This part hangs under a robot's turret and ends the first axis's travel at 167° to either side. The turret's lower rim runs from 165 to 182 mm radius and has a slot across it, 9 mm deep and 56.1 mm wide, with two M8 threads in its floor 173 mm from the axis, 11 mm either side of the middle. Opposite the zero position stands a fixed pad, 30 mm wide, from 161 to 187 mm behind the axis and from 2 to 17 mm below the turret's face. The base passes 19 mm below that face, but inside 160 mm radius its drum rises to 3 mm below it, and a lid stands 188 mm from the axis. The drive can press the dog on the pad with 7.0 kN; a full-speed overrun can reach 22 kN. 600 a year, in dust and spatter.

The blow is sideways, and two M8 screws shouldn't take it in shear. A key 56 mm wide and 9 mm high fills the slot and passes the force to its side wall: 7,000 / (9 x 16) = 49 MPa, and about 153 MPa at 22 kN. The screws hold the dog up and keep it from tipping.

Below the turret the nose is 16 mm deep. It meets 14 mm of the pad's height and clears the base by 3 mm.

At 167° the dog is 13° short of the pad's centre line. Its flanks therefore slope at 13° and are set back by half the pad's width, so they land flat on it. This makes the nose 44 mm wide inside and 53 mm outside.

Two notches sink the screw heads above the underside. C45 suits the blows, and the part is milled because key, flanks and notches lie at different levels.

The model, in OpenSCAD:

```openscad
// J1 stop dog, as it hangs. The origin lies on the first axis, 163 below the turret's face, with z up and x toward the dog.

$fn = 96;
eps = 0.01;

J1_RANGE = 165;  // degrees each way
OVERRUN = 2;  // degrees from the software limit of J1 to its buffer
CLEARANCE = 9;  // M8

BAND_Z = 144;
TURRET_Z = 163;  // the turret's lower face
STOP_R = 174;
STOP_TIP = 14;
PAD_T = 8;
DOG_X = [163, 182];
DOG_W = 56;
DOG_Z = BAND_Z + 3;
DOG_SEAT_Z = 172;
DOG_EDGE_R = 1;
STOP_ANGLE = 180 - J1_RANGE - OVERRUN;
DOG_FLANK = [for (x = DOG_X) [x, x * tan(STOP_ANGLE) - (STOP_TIP / 2 + PAD_T) / cos(STOP_ANGLE)]];  // it meets the pad flat
DOG_HOLES = [for (y = [-11, 11]) [STOP_R - 1, y]];
DOG_HOLES_Z = DOG_Z + 8.5;  // where the screws' heads bear
DOG_NOTCH_R = 7;

module rounded(r) {
    offset(r) offset(delta = -r) children();
}

module dog_key() {
    rounded(DOG_EDGE_R)
        translate([DOG_X[0], -DOG_W / 2])
            square([DOG_X[1] - DOG_X[0], DOG_W]);
}

module dog_nose() {
    rounded(DOG_EDGE_R)
        polygon([
            [DOG_FLANK[0][0], -DOG_FLANK[0][1]],
            [DOG_FLANK[1][0], -DOG_FLANK[1][1]],
            DOG_FLANK[1],
            DOG_FLANK[0]
        ]);
}

// for the screws' heads
module dog_notch() {
    hull() {
        circle(DOG_NOTCH_R);
        translate([DOG_X[1] + 8 - DOG_NOTCH_R - DOG_HOLES[0][0], 0])
            circle(DOG_NOTCH_R);
    }
}

difference() {
    union() {
        translate([0, 0, TURRET_Z])
            linear_extrude(DOG_SEAT_Z - TURRET_Z) dog_key();
        translate([0, 0, DOG_Z])
            linear_extrude(TURRET_Z - DOG_Z) dog_nose();
    }
    for (p = DOG_HOLES) translate(p) {
        translate([0, 0, DOG_Z - eps])
            linear_extrude(DOG_HOLES_Z - DOG_Z + eps) dog_notch();
        translate([0, 0, DOG_HOLES_Z - eps])
            cylinder(d = CLEARANCE, h = DOG_SEAT_Z - DOG_HOLES_Z + 2 * eps);
    }
}
```
